This deck holds a dispensing robot's XY stage in line; from the middle of its top front edge (x right, y back) it carries 21 × 26 mm posts at (±213, 21) and (±213, 232), each on an M6 screw and two 3 mm dowels at ±(7, 9), a motor stand on M6 at (213 ± 13, 252) whose motor block reaches (235, 315), and lift columns at x ±28.5 with M6 at y 241 and 279 and dowels at 233.5 and 286.5. A switch takes M2 at (219 ± 7.5, 206), a 12 mm wide cable chain M3 at (−232, 190), and a cover below M3 at (0 and ±170, 10) and (−210, 0 and 160, 307); on that cover stands a 110 × 40 board, 17.1 high, its D connector facing back at x −125. Leads with 9.4 mm plugs rise at (0, 256), (178, 292), (195, 203) and (−230, 204); moving parts weigh 46 N, salt gets spilt, and 25 are needed yearly.

One plate keeps posts, motor and lift columns in one plane, so I mill it from aluminium 6061-T6 and anodise it against salt. At 484 × 316 mm it reaches just past the chain at x −238 and the motor block at y 315.

The thickness of 21 mm comes from the board: its bay is 18 deep for 17.1 of height, and 3 mm of deck remains. Screws come from below in counterbores 9 mm deep, leaving 12 mm under their heads. Dowel holes are reamed from the top, the face that the posts stand on.

Three pockets of 120 × 160 × 12 mm take off 1.9 kg and leave 8 mm ribs between them. A cable way 20 wide and 14 deep crosses behind them, with branches to the lift and the Y motor. Lead holes are 11 mm, and 14 mm at the lift where four leads share one, so plugs pass ready fitted. Both ends of each hole are chamfered.

The model, in FreeCAD:

```python
"""Base."""

import FreeCAD as App
import Part
from FreeCAD import Vector

PITCH = {2: 0.4, 2.5: 0.45, 3: 0.5, 4: 0.7, 5: 0.8, 6: 1, 10: 1}  # coarse threads, but M10 is fine
CLEAR = {2: 2.4, 2.5: 2.9, 3: 3.4, 4: 4.5, 5: 5.5, 6: 6.6}
COUNTERBORE = {3: 6, 6: 11}
LEAD_IN = 0.3
BASE_W, BASE_D, BASE_T = 484, 316, 21
COVER_SCREWS = [(x, 10) for x in (-170, 0, 170)] + [(x, 307) for x in (-210, 0, 160)]
POCKET_W, POCKET_Y, POCKET_DEEP, POCKET_PITCH = 120, (22, 182), 12, 128
WAY_Y, WAY_W, WAY_DEEP, WAY_END = 203, 20, 14, 3  # cable way under the base
BAY_X, BAY_W, BAY_DEEP, BAY_WALL = -125, 120, 18, 5  # room for the junction board
LIFT_LEAD, Y_MOTOR_LEAD, Y_SWITCH_LEAD, CHAIN_LEAD = (0, 256), (178, 292), (195, WAY_Y), (-230, 204)
LEAD_HOLE, LIFT_LEAD_HOLE = 11, 14  # the leads pass with their plugs on
POST_GRIP = 12
Y_ROD_X = 213
FRONT_POST_Y, REAR_POST_Y = 21, 232
POSTS = [(x, y) for y in (FRONT_POST_Y, REAR_POST_Y) for x in (-Y_ROD_X, Y_ROD_X)]
POST_PINS = [(-7, -9), (7, 9)]
STAND_Y = 252
STAND_SCREW_X = 13
Y_SWITCH_AT = (219, 206)
CHAIN_X = -232
CHAIN_SCREW_Y = 190
COLUMN_X = 28.5
COLUMN_SCREWS = (241, 279)
COLUMN_PINS = (233.5, 286.5)
DSUB_W = 53
SWITCH_SCREW = 7.5
UP = 1
DOWN = -1


def pocket(part, spot, width, height, radius, depth):
    """A pocket with round corners, up into the underside."""
    x, y, z = spot
    block = Part.makeBox(width, height, depth, Vector(x - width / 2, y - height / 2, z))
    corners = [e for e in block.Edges if e.BoundBox.ZLength > depth / 2]
    return part.cut(block.makeFillet(radius, corners)).removeSplitter()


def bore(part, way, spots, d, depth, mouth=0):
    """Round holes into the face that looks that way, with a 90 degree mouth."""
    drop = depth if way == UP else 0
    holes = [Part.makeCylinder(d / 2, depth, Vector(x, y, z - drop)) for x, y, z in spots]
    part = part.cut(holes).removeSplitter()
    if mouth:
        h = (mouth - d) / 2
        if way == UP:
            cones = [Part.makeCone(d / 2, mouth / 2, h, Vector(x, y, z - h)) for x, y, z in spots]
        else:
            cones = [Part.makeCone(mouth / 2, d / 2, h, Vector(x, y, z)) for x, y, z in spots]
        part = part.cut(cones).removeSplitter()
    return part


def reamed(part, way, spots, d, depth, blind=False):
    part = bore(part, way, spots, d, depth, d + 2 * LEAD_IN)
    if blind:
        part = bore(part, way, spots, d - 0.2, depth + 0.8)
    return part


def tapped(part, way, spots, m, depth, blind=True):
    part = bore(part, way, spots, m, depth)
    if blind:
        part = bore(part, way, spots, m - PITCH[m], depth + 2 * PITCH[m])
    return part


def counterbored(part, way, spots, m, depth, sink):
    part = bore(part, way, spots, COUNTERBORE[m], sink)
    return bore(part, way, spots, CLEAR[m], depth)


BASE_SCREWS = POSTS + [(Y_ROD_X + x, STAND_Y) for x in (-STAND_SCREW_X, STAND_SCREW_X)] + [(x, y) for x in (-COLUMN_X, COLUMN_X) for y in COLUMN_SCREWS]
BASE_PINS = [(x + a, y + b) for x, y in POSTS for a, b in POST_PINS]
LIFT_PINS = [(x, y) for x in (-COLUMN_X, COLUMN_X) for y in COLUMN_PINS]

under = -BASE_T
base = Part.makeBox(BASE_W, BASE_D, BASE_T, Vector(-BASE_W / 2, 0, under))
for x in (-POCKET_PITCH, 0, POCKET_PITCH):  # lightening
    base = pocket(base, (x, sum(POCKET_Y) / 2, under), POCKET_W, POCKET_Y[1] - POCKET_Y[0], 12, POCKET_DEEP)
base = pocket(base, (0, WAY_Y, under), BASE_W - 2 * WAY_END, WAY_W, 6.5, WAY_DEEP)
for x, y in (LIFT_LEAD, Y_MOTOR_LEAD):  # branches to the lift box and the Y motor
    base = pocket(base, (x, (WAY_Y + y + 5) / 2, under), WAY_W, y + 15 - WAY_Y, 6.5, WAY_DEEP)
bay = (WAY_Y - WAY_W / 2, BASE_D - BAY_WALL)
base = pocket(base, (BAY_X, sum(bay) / 2, under), BAY_W, bay[1] - bay[0], 6.5, BAY_DEEP)
plug = Part.makeBox(DSUB_W + 4, BAY_WALL + 1, BAY_DEEP, Vector(BAY_X - DSUB_W / 2 - 2, bay[1] - 1, under))  # 25-way D plug
base = base.cut(plug).removeSplitter()
base = counterbored(base, DOWN, [(x, y, under) for x, y in BASE_SCREWS], 6, BASE_T, BASE_T - POST_GRIP)
base = tapped(base, DOWN, [(x, y, under) for x, y in COVER_SCREWS], 3, 7)
base = reamed(base, UP, [(x, y, 0) for x, y in BASE_PINS + LIFT_PINS], 3, 5, blind=True)
base = tapped(base, UP, [(Y_SWITCH_AT[0] + x, Y_SWITCH_AT[1], 0) for x in (-SWITCH_SCREW, SWITCH_SCREW)], 2, BASE_T - WAY_DEEP, blind=False)
base = tapped(base, UP, [(CHAIN_X, CHAIN_SCREW_Y, 0)], 3, 8)
for way, z in ((DOWN, WAY_DEEP - BASE_T), (UP, 0)):  # the leads meet no sharp edge at either end
    base = bore(base, way, [(x, y, z) for x, y in (Y_MOTOR_LEAD, Y_SWITCH_LEAD, CHAIN_LEAD)], LEAD_HOLE, (BASE_T - WAY_DEEP) / 2, LEAD_HOLE + 1)
    base = bore(base, way, [(*LIFT_LEAD, z)], LIFT_LEAD_HOLE, (BASE_T - WAY_DEEP) / 2, LIFT_LEAD_HOLE + 1)

result = base
Part.show(result)
```
